- Carries every plug between a robot and its cabinet. Dry room, plugged by hand.
- Datum: middle of the recess's lower edge, x right, y up.
- Seat: flat recess 133 wide, 64.5 high; M3 threads at (±62, 4.5) and (±62, 59.5).
- Window in the seat, for all that lies behind the panel: 114 wide from y = 4.5 to 60, and 124 wide from y = 8 to 56. These widths are at the seat's face; 4 mm behind it they are 4.3 less, and 6 mm behind it 7.8 less.
- Fitted from behind, cut-out then screws:
  - two 15-way D-subs: 27.5 × 12, 33.3 apart, flange 39 × 12.5
  - 9-way D-sub: 19 × 12, 25 apart, flange 31 × 12.5
  - RJ45 jack: 18 × 15, M3 27 apart, flange 34 × 12
  - terminal header: 45 × 10, M2.5 50 apart, 8 below its middle
  - power socket: Ø22, M2.5 on a 22 square, flange 28 square
- Fitted from the front: button and lamp, 12 mm thread; air union, 10 mm thread.
- One pressed M4 earth stud. Connector shells must earth to the panel.
- 120 needed a year.

Nine fittings have to share the seat's window, 124 × 55.5 mm at most, so the layout decides this part. It is a flat 2 mm plate of 5052-H32, 132 × 63.5 mm, laser-cut, since every feature is a through hole.

The two 15-way connectors lie one over the other at the left, 16.5 mm apart, which leaves 4 mm between their flanges. The 9-way one stands on end beside them. Lying down it would need 31 mm, and only 18 mm is free between its neighbours' flanges. The terminal header takes the top left, the power socket sits over the RJ45 jack, and button, lamp and air union form a column at the right, 16 mm apart.

The Ø4 hole for the earth stud is at (54, 23), outside that column. Only the front is painted. The back stays bare, so the connectors' shells and the earth lug touch metal.

The model, in CadQuery:

```python
"""Connector panel."""

import cadquery as cq

CLEARANCE = {2.5: 2.9, 3: 3.4, 4: 4.5, 5: 5.5, 6: 6.6, 8: 9}
PANEL_W, PANEL_H, PANEL_T, PANEL_LIFT = 132, 63.5, 2, 0.5
PANEL_SCREWS = [(x, z) for x in (-62, 62) for z in (4.5, 59.5)]
POST_HOLE = 3.1
PANEL_EARTH_AT = (54, 23)
EARTH_STUD_D = 4
TERMINAL_AT, TERMINAL_CUT, TERMINAL_SCREWS = (-28, 53.5), (45, 10), [(-25, -8), (25, -8)]
DA15_AT, DA15_CUT, DA15_SCREWS = [(-38, 32), (-38, 15.5)], (27.5, 12), [(-16.65, 0), (16.65, 0)]  # D-sub shell A
DE9_AT, DE9_CUT, DE9_SCREWS = (-8.5, 21), (12, 19), [(0, -12.5), (0, 12.5)]  # D-sub shell E
RJ45_AT, RJ45_CUT, RJ45_SCREWS = (17, 18), (18, 15), [(-13.5, 0), (13.5, 0)]
POWER_AT, POWER_CUT, POWER_SCREWS = (17.5, 45), 22, [(x, y) for x in (-11, 11) for y in (-11, 11)]
BUTTON_AT, LAMP_AT, AIR_AT = (44, 47), (44, 31), (44, 15)
BUTTON_CUT, AIR_CUT = 12.3, 10.3
JACK_POSTS = [(x + u, y + v) for (x, y), posts in (*[(at, DA15_SCREWS) for at in DA15_AT], (DE9_AT, DE9_SCREWS)) for u, v in posts]


def panel_screws():
    """The screws of the panel's connectors: size and place."""
    small = [(TERMINAL_AT, TERMINAL_SCREWS), (POWER_AT, POWER_SCREWS)]
    return [(2.5, (x + u, y + v)) for (x, y), screws in small for u, v in screws] + [(3, (RJ45_AT[0] + u, RJ45_AT[1] + v)) for u, v in RJ45_SCREWS]


def rounded_plate(place, size, radius):
    """A plate of the panel's thickness with rounded corners, centred on place."""
    return cq.Workplane("XY").center(*place).rect(*size).extrude(PANEL_T).edges("|Z").fillet(radius)


panel = rounded_plate((0, PANEL_LIFT + PANEL_H / 2), (PANEL_W, PANEL_H), 1.5)
for place, cut in ((TERMINAL_AT, TERMINAL_CUT), *[(at, DA15_CUT) for at in DA15_AT], (DE9_AT, DE9_CUT), (RJ45_AT, RJ45_CUT)):
    panel = panel.cut(rounded_plate(place, cut, 0.5))

holes = [(POWER_AT, POWER_CUT), (BUTTON_AT, BUTTON_CUT), (LAMP_AT, BUTTON_CUT), (AIR_AT, AIR_CUT), (PANEL_EARTH_AT, EARTH_STUD_D), *[(place, POST_HOLE) for place in JACK_POSTS]]
holes += [(place, CLEARANCE[3]) for place in PANEL_SCREWS] + [(place, CLEARANCE[size]) for size, place in panel_screws()]
for place, diameter in holes:
    panel = panel.cut(cq.Workplane("XY").center(*place).circle(diameter / 2).extrude(PANEL_T))

result = panel
```
